The floor of a cart's cabinet is a formed plastic tray, 3.5 mm thick, with a skirt hanging from its front edge. The edge reaches out past the beam below it and would sag when something heavy is set down there. A support is wanted in the right-hand corner, under the floor.

From the floor's underside (down) and the skirt's inner face (back):

- The skirt hangs 56 down. It is bowed, and leans by 3 degrees.
- A flat side wall closes the corner. From 22 back it exists only down to 34; below that it is cut away and open to view.
- A 20 mm beam crosses at about 66 back and must stay free.
- A raised rib crosses the floor from 29 to 59 back. It is hollow below, 8 deep.
- The cabinet door's 6 mm hinge pin turns in the floor close behind the skirt, its centre 14 from the side wall. It comes 3 through the floor and must stay free.
- Load: 340 N on the edge, shared with a second support at the left.
- Twenty a year, out of sight, sometimes damp.

The side wall is stiff in its own plane, so the support leads the edge's load into it. It is a 10 mm thick bracket that lies flat against the wall, and is glued to wall, floor and skirt. It passes the hinge pin by 1 mm, so glue that squeezes out there must be wiped off.

Near the skirt it reaches down almost to the skirt's lower edge. Behind that it steps up and then slopes toward the floor. It thus stays where the wall can hold it and doesn't show in the cut-away. It ends 4 mm before the beam.

About 2,060 mm² touch the wall. Half of 340 N gives 170 / 2,060 = 0.08 MPa in the glue, which is little enough for a bond on plastic.

Its front and top are cut to the tray's own inner shape, with its bow, lean and rounded corner. The front leaves a thin bond line; the top lies against the floor, and rises 3.5 mm into the hollow rib. Sintered PA12 gives such a fit with no tool.

CAD program (CadQuery, mm):

```python
"""Right gusset."""

import math
import cadquery as cq

GLUE = 0.2  # bond line
DRAFT = 3
CABINET_W = 480
CABINET_D = 440
CABINET_Z = 340
BOW = 38
PANEL = 2.5
INSIDE_X = 211
STILE_BEVEL = 9
BACK_Y = CABINET_D + STILE_BEVEL - 2 * PANEL
FOOT_H = 22
BASE_Z, BASE_WALL = 400, 3.5
FLOOR_RIB_W, FLOOR_RIB_H = 30, 8  # raised, so that spills are wiped out between them
DOOR_SILL_Y = 38  # a rib from wall to wall behind the door makes the floor a tray that holds 0.7 l
BATTEN = 15
GUSSET_T = 10
GUSSET_L = 56

BOW_R = ((CABINET_W / 2) ** 2 + BOW**2) / (2 * BOW)
SLOPE = math.tan(math.radians(DRAFT))


def bowed(z, half, back, depth=0.0):
    """The plan of a front piece: the cabinet's bow, depth behind its face, closed by a straight back."""
    side_y = BOW_R - BOW - math.sqrt((BOW_R - depth) ** 2 - half**2)
    return (
        cq.Workplane("XY", origin=(0, 0, z))
        .moveTo(-half, side_y)
        .threePointArc((0, depth - BOW), (half, side_y))
        .lineTo(half, back)
        .lineTo(-half, back)
        .close()
        .val()
    )


def sill_rib(depth):
    """The rib behind the door, with sides at 30 degrees."""
    slope = math.radians(30)
    wall = BASE_WALL - depth
    z0 = BASE_Z - BASE_WALL - 1
    z1 = BASE_Z - BASE_WALL + FLOOR_RIB_H + wall
    foot = FLOOR_RIB_W / 2 + wall / math.cos(slope) + math.tan(slope)
    crest = foot - (z1 - z0) * math.tan(slope)
    return (
        cq.Workplane("YZ")
        .polyline([
            (DOOR_SILL_Y - foot, z0),
            (DOOR_SILL_Y + foot, z0),
            (DOOR_SILL_Y + crest, z1),
            (DOOR_SILL_Y - crest, z1),
        ])
        .close()
        .extrude(INSIDE_X + FLOOR_RIB_W / 2, both=True)
    )


def base_form(depth):
    """The solid under the base's surface, wider and longer than the base is trimmed."""
    low = CABINET_Z - 6
    plans = []
    for z in (low, BASE_Z - depth):
        lean = (BASE_Z - z) * SLOPE
        plans.append(bowed(z, INSIDE_X + FLOOR_RIB_W + lean, BACK_Y + 12 + lean, depth - lean))
    form = cq.Workplane(obj=cq.Solid.makeLoft(plans, True))
    form = form.faces(">Z").edges("<Y").fillet(8 - depth)
    return form.union(sill_rib(depth))


def make_right_gusset():
    """Leads the load on the floor's front edge from its skirt into the side.

    x runs from the cabinet's middle, with the side wall at 211; y runs back, with the skirt's inner face at about -6 beside that wall; z runs up from the ground, with the floor's underside at 396.5.
    """
    corners = [(-BOW, CABINET_Z + 2), (10, CABINET_Z + 2), (10, CABINET_Z + FOOT_H), (GUSSET_L, BASE_Z - BATTEN), (GUSSET_L, BASE_Z), (-BOW, BASE_Z)]
    return (
        cq.Workplane("YZ", origin=(INSIDE_X - GUSSET_T, 0, 0))
        .polyline(corners)
        .close()
        .extrude(GUSSET_T)
        .edges("|X")
        .fillet(2)
        .intersect(base_form(BASE_WALL + GLUE).translate((0, 0, GLUE)))
    )


result = make_right_gusset()
```
